Under the load plate of a lifting robot sits the part that joins the plate to its guides and its screw. All positions are from the centre of its upper face, which lies against the plate.

- Four guide rods, 16 mm, at (±78, ±78), with M8 threads in their ends.
- A central lifting tube from below, with a 28 mm spigot 3 mm long and four M5 threads on a 38 mm circle, at 45° to the axes.
- The load plate's M6 screws at (±87, ±58) and (±58, ±87). It comes off at every wheel service.
- The robot's cover must lift off over this part, through an opening 200 wide with corners of 18 mm radius.
- With the plate off, a key must reach screw heads at (±36, 66) and (±36, 92) from above, and a hand a plug at (72, 0).

The plate, 430 long, may carry 600 N at its end; the screw can push 2,000 N. One per robot, 300 robots a year.

The plate's threads are used at every service, so I make this part of steel, S355, 12 mm thick.

It is 194 mm square, 3 mm clear of the opening on each side. A deep notch in each side turns it into four arms toward the rods. The key and the hand go down through the notches.

The arms are 31 mm wide, with a section modulus of 31 x 12² / 6 = 744 mm³. A load of 600 N, 215 mm out, puts 32 N m into each rod and, taken all as bending, 43 MPa into its arm. The screw's 2,000 N, held by the rods at a lever of 78 mm, a quarter each, gives 52 MPa.

Each rod stands in a seat 16.05 mm wide and 3 deep. The four seats and the tube's 28 mm bore are cut in one set-up, because they decide whether the rods run parallel. The screws for rods and tube are countersunk, so the plate lies flat. The outline is laser cut, the holes are drilled and tapped in a jig, and the part is powder coated. Seats, bore, threads and countersinks are masked for this: a coat of 0.06 mm or more on each wall would take up the rods' 0.05 mm of play in their seats.

CAD program (build123d, mm):

```python
"""Carriage. The centre of its underside is the origin; its upper face lies at z = 12."""

import math
from functools import cache
from build123d import *

GUIDE_PITCH = 156
ROD_SINK = 3
ROD_SEAT = 16.05
NUT_D = 28
NUT_CIRCLE = 38
CARRIAGE, CARRIAGE_R, CARRIAGE_T, CARRIAGE_NOTCH = 194, 16, 12, ((34, 12), (70, 48))  # the cover comes off over it
CLEAR = {3: 3.4, 4: 4.5, 5: 5.5, 6: 6.6, 8: 9}
SUNK = {4: 8.96, 5: 11.2, 6: 13.44, 8: 17.92}  # ISO 10642
SIDES = (1, -1)  # left, right


def square(a, b):
    return [(sx * a, sy * b) for sy in (-1, 1) for sx in SIDES]


def ring(d, angles):
    return [(d / 2 * math.cos(math.radians(a)), d / 2 * math.sin(math.radians(a))) for a in angles]


def moved(points, x, y, angle=0):
    c, s = math.cos(math.radians(angle)), math.sin(math.radians(angle))
    return [(x + c * u - s * v, y + s * u + c * v) for u, v in points]


DIAGONAL = (45, 135, 225, 315)
GUIDES = square(GUIDE_PITCH / 2, GUIDE_PITCH / 2)
TUBE_HOLES = ring(NUT_CIRCLE, DIAGONAL)
PLATE_SCREWS = square(87, 58) + square(58, 87)
FLIP = Rot(180, 0, 0)


def level(points, z, down=False, on=Location()):
    """Places at the points, at height z of the place `on`; screws there point up if `down`."""
    return [on * Pos(x, y, z) * (FLIP if down else Location()) for x, y in points]


CUT = Mode.SUBTRACT


def posts(d, z0, z1, at=((0, 0),), mode=Mode.ADD, on=Location()):
    with Locations(*level(at, (z0 + z1) / 2, on=on)):
        Cylinder(d / 2, abs(z1 - z0), mode=mode)


def holes(d, z0, z1, at=((0, 0),), on=Location()):
    posts(d, z0, z1, at, CUT, on)


def sunk_holes(size, depth, places):
    """Countersunk clearance holes, down from each place."""
    with Locations(*places):
        CounterSinkHole(CLEAR[size] / 2, SUNK[size] / 2, depth, counter_sink_angle=90)


def prism(corners, plane, start, end, mode=Mode.ADD):
    """Extrudes an outline of (u, v) or (u, v, corner radius) along the plane's normal."""
    with BuildSketch(plane.offset(start)) as outline:
        Polygon(*[c[:2] for c in corners], align=None)
        for u, v, r in (c for c in corners if len(c) > 2):
            fillet(outline.vertices().sort_by_distance((u, v, 0))[0], r)
    extrude(outline.sketch, end - start, dir=plane.z_dir, mode=mode)


@cache
def make_carriage():
    half, (root, mouth) = CARRIAGE / 2, CARRIAGE_NOTCH
    notch = [(half, -mouth[1], 4), (mouth[0], -mouth[1], 10), (root[0], -root[1], 10), (*root, 10), (*mouth, 10), (half, mouth[1], 4), (half, half, CARRIAGE_R)]
    with BuildPart() as carriage:
        prism([(*moved([c[:2]], 0, 0, turn)[0], c[2]) for turn in (0, 90, 180, 270) for c in notch], Plane.XY, 0, CARRIAGE_T)
        holes(NUT_D, 0, CARRIAGE_T)
        holes(ROD_SEAT, 0, ROD_SINK, GUIDES)
        sunk_holes(8, CARRIAGE_T, level(GUIDES, CARRIAGE_T))
        sunk_holes(5, CARRIAGE_T, level(TUBE_HOLES, CARRIAGE_T))
        holes(6, 0, CARRIAGE_T, PLATE_SCREWS)
    return carriage.part


result = make_carriage()
```
